The last gear in a burette's hand drive: it turns a shaft's rotation into the piston rod's travel.

- Rack: moulded glass-filled plastic, module 0.7, 20 degrees, teeth 11 mm wide and thinned by 0.05 mm. Its pitch line is 5.95 mm from the shaft's axis.
- Shaft: 5.97 mm, with a flat 2.24 mm from the axis. The gear must slide on by hand and turn with it.
- Side room: 14.9 mm between two bearing walls, centred on the rack. These walls keep the gear in place along the shaft.
- Worst load: 2.18 N m on the shaft, 366 N at the rack, in either direction.
- Runs dry, indoors, 15 to 40 C.
- Needed: 10,000 a year.

A 5.95 mm pitch radius at module 0.7 means 17 teeth, about the fewest that a 20 degree hob cuts without undercutting them noticeably.

I take free-cutting brass: turned to a plain cylinder, bored, broached for the flat and hobbed. With no shoulder on it, the hob can run out at both ends.

If one tooth carries the whole load over the rack's 11 mm, it sees 366/(11 × 0.7 × 0.30) = 158 MPa, which half-hard brass stands.

The gear is 14.3 mm wide. That leaves 0.3 mm at each wall, so it needs no collar or screw, and it covers the rack's full width wherever it floats. The 6 mm bore has its flat 2.25 mm from the axis, a slip fit on the shaft. About 2 mm of metal remains between bore and tooth roots. The teeth are thinned by 0.05 mm, like the rack's, to keep the mesh free.

The part in build123d (millimetres):

```python
"""Rack pinion."""

from math import acos, cos, degrees, pi, radians, tan
from build123d import *

CUT = Mode.SUBTRACT
SHAFT_D = 5
LAY_D = 6
FLATS = {SHAFT_D: 2, LAY_D: 2.25}  # from the axis
RACK_MODULE = 0.7
PINION_Z = 17
BACKLASH = 0.05
RACK_PINION_W = 14.3


def outline(points, plane=Plane.XY):
    """A face through (u, v) points; a third number rounds that corner."""
    face = Face(Wire.make_polygon([p[:2] for p in points]))
    for u, v, r in (p for p in points if len(p) > 2):
        face = face.fillet_2d(r, [face.vertices().sort_by_distance((u, v))[0]])
    return plane * face


def d_section(d, flat):
    """A round with a flat on its +x side."""
    return Face(Wire.make_circle(d / 2)) & outline([(-d, -d), (flat, -d), (flat, d), (-d, d)])


module = RACK_MODULE
teeth = PINION_Z
width = RACK_PINION_W
bore = LAY_D

pitch = module * teeth / 2
base, root, tip = pitch * cos(radians(20)), pitch - 1.25 * module, pitch + module
inv = lambda r: tan(acos(base / r)) - acos(base / r)
half = lambda r: degrees((pi * module / 2 - BACKLASH) / 2 / pitch + inv(pitch) - inv(max(r, base)))
spot = lambda r, s, k: Vector(r, 0).rotate(Axis.Z, 360 * k / teeth + s * half(r))
with BuildPart() as part:
    with BuildSketch():
        with BuildLine():
            for k in range(teeth):
                for s in (-1, 1):
                    ThreePointArc(*(spot(r, s, k) for r in (max(base, root), pitch, tip)))
                    if base > root:
                        Line(spot(root, s, k), spot(base, s, k))
                Line(spot(tip, -1, k), spot(tip, 1, k))
                Line(spot(root, 1, k), spot(root, -1, k + 1))
        make_face()
        add(d_section(bore, FLATS[bore]), mode=CUT)
    extrude(amount=width)

result = part.part
```
